A light guide runs round the end of a transport robot and needs a floor to stand on. The end is 620 mm wide with 42 mm chamfers at 45°. A 1.5 mm sheet lip follows that outline, with its top edge at height 35, and ends on each side 102.7 mm behind the end face. The shelf is welded inside the lip, flush with its top. The acrylic guide stands on it, held from below by M3 screws at 100 mm from the middle, 21.5 mm behind the face, and at 288.5 mm, 85 mm behind it. A rail is welded on it, its back 29 mm inside the outline. The light space, up to height 53, must be closed at both ends. Expect the guide to warm by 30 °C. Two per robot, 400 a year.

The shelf is a U-shaped band of 1.5 mm DC01, laser-cut to follow the lip with 0.05 mm to spare. Its inner edge lies 29 mm inside the outline, level with the rail's back, so the rail stands on it fully and the band is no wider than it must be.

Both ends are bent up to height 53. They close the light space without extra pieces, and they give the band its only two bends.

Acrylic grows more than steel. Between the outer screws, 577 mm apart, the difference over 30 °C is about 1 mm, or 0.5 mm a side. Holes 4 mm wide for the M3 screws would allow just that and leave nothing for errors in the holes' places; an M3 hole is commonly 3.4 mm wide for those alone. A warm guide could then jam on its screws, and bow or crack at its threads. The four holes are therefore 3.4 + 1 = 4.4 mm wide. Button heads, 5.7 mm wide, still hold there, and the guide can slide.

The model, in build123d:

```python
"""Lip shelf. Its underside lies on z = 0, which is height 33.5; the end face is at y = -425, and the robot's middle at x = 0."""

import math
from functools import cache
from build123d import *

SIDES = (1, -1)
WIDTH, LENGTH, CORNER = 620, 850, 42
Z_LIP = 35
Z_LIGHT = 53
SKIN, SKIN_BEND = 1.5, 1.5  # steel covers
LIGHT_END_Y = 322
LIGHT_SLOPE = 18
LIGHT_DEPTH = 25
RAIL_INSET = 27.5


def outline(points, plane=Plane.XY):
    """A face through the corners (u, v) or (u, v, radius)."""
    ends = []
    for before, here, after in zip(points[-1:] + points[:-1], points, points[1:] + points[:1]):
        p, radius = Vector(here[:2]), here[2] if len(here) > 2 else 0
        a, b = (Vector(before[:2]) - p).normalized(), (Vector(after[:2]) - p).normalized()
        half = math.radians(a.get_angle(b)) / 2
        reach = radius / math.tan(half)
        ends.append((p + a * reach, p + (a + b).normalized() * (radius / math.sin(half) - radius) if radius else None, p + b * reach))
    edges = []
    for (start, middle, end), following in zip(ends, ends[1:] + ends[:1]):
        if middle is not None:
            edges.append(Edge.make_three_point_arc(start, middle, end))
        if (following[0] - end).length > 1e-6:
            edges.append(Edge.make_line(end, following[0]))
    face = Face(Wire(edges))
    return plane * (face if face.normal_at().Z > 0 else -face)


def folded(points, thick, radius, plane=Plane.XY):
    """The section of a bent strip: one face follows the points, the metal lies to their left."""
    ways = [(Vector(b) - Vector(a)).normalized() for a, b in zip(points, points[1:])]
    near, far = [], []
    for p, a, b in zip(points, ways[:1] + ways, ways + ways[-1:]):
        turn = a.cross(b).Z
        q = Vector(p) + Vector(0, 0, 1).cross(a + b) * (thick / (1 + a.dot(b)))
        radii = (0, 0) if abs(turn) < 1e-6 else (radius + thick, radius) if turn > 0 else (radius, radius + thick)
        near.append((*p, radii[0]))
        far.append((q.X, q.Y, radii[1]))
    return outline(near + far[::-1], plane)


def plan(inset, radius=0):
    """The eight corners of the robot's footprint, anticlockwise from the right side's front end."""
    w, l, slip = WIDTH / 2, LENGTH / 2, CORNER + inset * math.tan(math.pi / 8)
    half = [(inset - w, slip - l), (slip - w, inset - l), (w - slip, inset - l), (w - inset, slip - l)]
    corners = half + [(-x, -y) for x, y in half]
    return [(*p, radius) for p in corners] if radius else corners


def nose(inset, to_y, radius=0):
    """The front end of the footprint, from one side at y = -to_y round to the other."""
    return [(inset - WIDTH / 2, -to_y), *plan(inset, radius)[:4], (WIDTH / 2 - inset, -to_y)]


FACE = -LENGTH / 2
LIP_END_Y = LIGHT_END_Y + 0.3
DIFFUSER_SCREW_INSET = (LIGHT_SLOPE + LIGHT_DEPTH) / 2
DIFFUSER_SPOTS = [p for s in SIDES for p in ((s * 100, FACE + DIFFUSER_SCREW_INSET), (s * (WIDTH / 2 - DIFFUSER_SCREW_INSET), -LIGHT_END_Y - 18))]


@cache
def make_lip_shelf():
    """Its ends are bent up, and close the light's recess. The holes are 4.4 mm wide, to let the diffuser grow as it warms."""
    outer, inner, flat_y = SKIN + 0.05, RAIL_INSET + SKIN, LIP_END_Y + SKIN + SKIN_BEND
    with BuildPart() as shelf:
        with BuildSketch():
            add(outline(nose(outer, flat_y, SKIN_BEND) + nose(inner, flat_y, 6)[::-1]))
            with Locations(*DIFFUSER_SPOTS):
                Circle(2.2, mode=Mode.SUBTRACT)
        extrude(amount=SKIN)
        for s in SIDES:
            tab = folded([(-flat_y - 1, 0), (-LIP_END_Y, 0), (-LIP_END_Y, Z_LIGHT - Z_LIP + SKIN)], SKIN, SKIN_BEND, Plane.YZ.offset(s * (WIDTH / 2 - inner)))
            extrude(tab, inner - outer, dir=(s, 0, 0))
    return shelf.part


result = make_lip_shelf()
```
